A training quadcopter needs propellers of the five-inch class that turn anticlockwise, seen from above. Datum: the motor's flat seat, z up.

- Seat: 11 mm across, at z = 0.
- Shaft: 4.97 mm across, with an M5 thread from z = 5.5 to its end at z = 13.6. A lock nut, 6.2 mm high, clamps the hub and needs its full height of thread.
- Thrust: 11 N upward at 28,000 rpm, for at most 0.12 N m.
- The next propeller's axis is 170 mm away.
- Trainees will hit grass and walls; blades should bend before they shatter.
- All pieces must be alike and well balanced.
- Two on each craft, 600 a year, in dry air at 0 to 40 °C.

Thin blades that must be smooth, tough and alike point to injection moulding, in polycarbonate. At 600 a year the mould is a heavy outlay, but printed blades would be rough and would vary.

Three blades reach 129 mm across and leave 41 mm to the next disc. At 28,000 rpm each blade, 1 g at a radius of 32 mm, pulls with about 275 N. Over 16 mm² at the hub that is 17 MPa, against some 60 for the material. The blade is thickest there, about 2.1 mm, and thins to 1.3 mm outward. Its edges stay 0.7 mm thick so that the mould fills.

The hub is 14.4 mm across and 6.8 mm high: above the start of the thread, and low enough for the whole nut. Six pockets from below keep its walls even, so it doesn't sink. The 5 mm bore is reamed after moulding, because it alone centres the propeller.

The part in CadQuery (millimetres):

```python
"""Propeller CCW."""

import cadquery as cq

SHAFT_D = 5
LEAD_IN = 0.3
HUB_D, HUB_H, HUB_DRAFT, HUB_BORE = 14.4, 6.8, 1, SHAFT_D  # the bore is reamed, and centres the propeller within 0.02
CORE_FROM, CORE_TO, CORE_H, CORE_RIB, CORE_COUNT = 4.1, 5.6, 4.6, 1.4, 6  # pockets under the hub
BLADES, BLADE_CAMBER = 3, 0.04
BLADE_LAND = 0.7  # edges and tip are thick enough to fill in the mould
BLADE_ROOT, BLADE_STEP, ROOT_R = 4.5, 7.7, 0.5
TIP_R, TIP_EDGES, TIP_RAKE, TIP_CORNERS = 64.5, (-2.7, 4.1), 1.6, (1.8, 3.2)
BLADE_ROWS = [  # at even steps from the root: trailing edge across and up, leading edge across and up, thickness
    (-4.4, 1.1, 4.2, 5.1, 2.2), (-6, 0.7, 5.9, 5.8, 1.9), (-7, 0.5, 7, 6.1, 1.7), (-7.1, 0.7, 7.4, 6.1, 1.5),
    (-6.5, 1.2, 7.2, 6, 1.4), (-5.6, 2, 6.6, 5.8, 1.3), (-4.5, 2.8, 5.7, 5.6, 1.3), (-3.4, 3.5, 4.6, 5.4, 1.3),
    (-2.3, 4.1, 3.3, 5.2, 1.3)]


def blade_lines(row):
    """Upper face, mean line and lower face of the blade at one radius, each from the trailing to the leading edge."""
    back_y, back_z, front_y, front_z, thickness = row
    lines = ([], [], [])
    for s, full in ((0, 0), (0.2, 0.55), (0.45, 0.9), (0.7, 1), (0.9, 0.65), (1, 0)):
        y = back_y + s * (front_y - back_y)
        z = back_z + s * (front_z - back_z) + 4 * s * (1 - s) * BLADE_CAMBER * (front_y - back_y)
        half = (BLADE_LAND + full * (thickness - BLADE_LAND)) / 2
        for line, side in zip(lines, (1, 0, -1)):
            line.append((y, z + side * half))
    return lines


def blade():
    sections = []
    for k, row in enumerate(BLADE_ROWS):
        upper, _, lower = blade_lines(row)
        section = (
            cq.Workplane("YZ", origin=(BLADE_ROOT + k * BLADE_STEP, 0, 0))
            .moveTo(*lower[0])
            .spline(lower[1:], includeCurrent=True)
            .lineTo(*upper[-1])
            .spline(upper[-2::-1], includeCurrent=True)
            .close()
        )
        sections.append(section.val())
    # the raked, rounded tip
    tip = [(TIP_R, TIP_EDGES[0]), (TIP_R - TIP_RAKE, TIP_EDGES[1])]
    plan = cq.Workplane().polyline([(0, -HUB_D), *tip, (0, HUB_D + 1)]).close().extrude(HUB_H)
    for (x, y), radius in zip(tip, TIP_CORNERS):
        plan = plan.edges(cq.selectors.NearestToPointSelector((x, y, HUB_H / 2))).fillet(radius)
    return cq.Workplane(obj=cq.Solid.makeLoft(sections)).intersect(plan)


one_blade = blade()
propeller = cq.Workplane().circle(HUB_D / 2).extrude(HUB_H, taper=HUB_DRAFT)
for k in range(BLADES):
    propeller = propeller.union(one_blade.rotate((0, 0, 0), (0, 0, 1), k * 360 / BLADES))
propeller = (
    propeller.faces("%CONE").edges()
    .filter(lambda e: e.geomType() not in ("CIRCLE", "LINE"))
    .fillet(ROOT_R)
)

pockets = cq.Sketch().circle(CORE_TO).circle(CORE_FROM, mode="s")
for k in range(CORE_COUNT // 2):  # each bar makes two opposite ribs
    pockets = pockets.rect(3 * CORE_TO, CORE_RIB, angle=k * 360 / CORE_COUNT, mode="s")
pockets = pockets.reset().vertices().fillet(0.5).reset()
propeller = propeller.cut(cq.Workplane().placeSketch(pockets).extrude(CORE_H, taper=HUB_DRAFT))
propeller = propeller.faces("|Z").faces(">Z[-2]").edges().fillet(0.35)

propeller = propeller.faces(">Z").workplane(origin=(0, 0, 0)).hole(HUB_BORE)
propeller = (
    propeller.edges("%CIRCLE")
    .filter(lambda e: abs(e.radius() - HUB_BORE / 2) < 0.01)
    .chamfer(LEAD_IN)
)

result = propeller
```
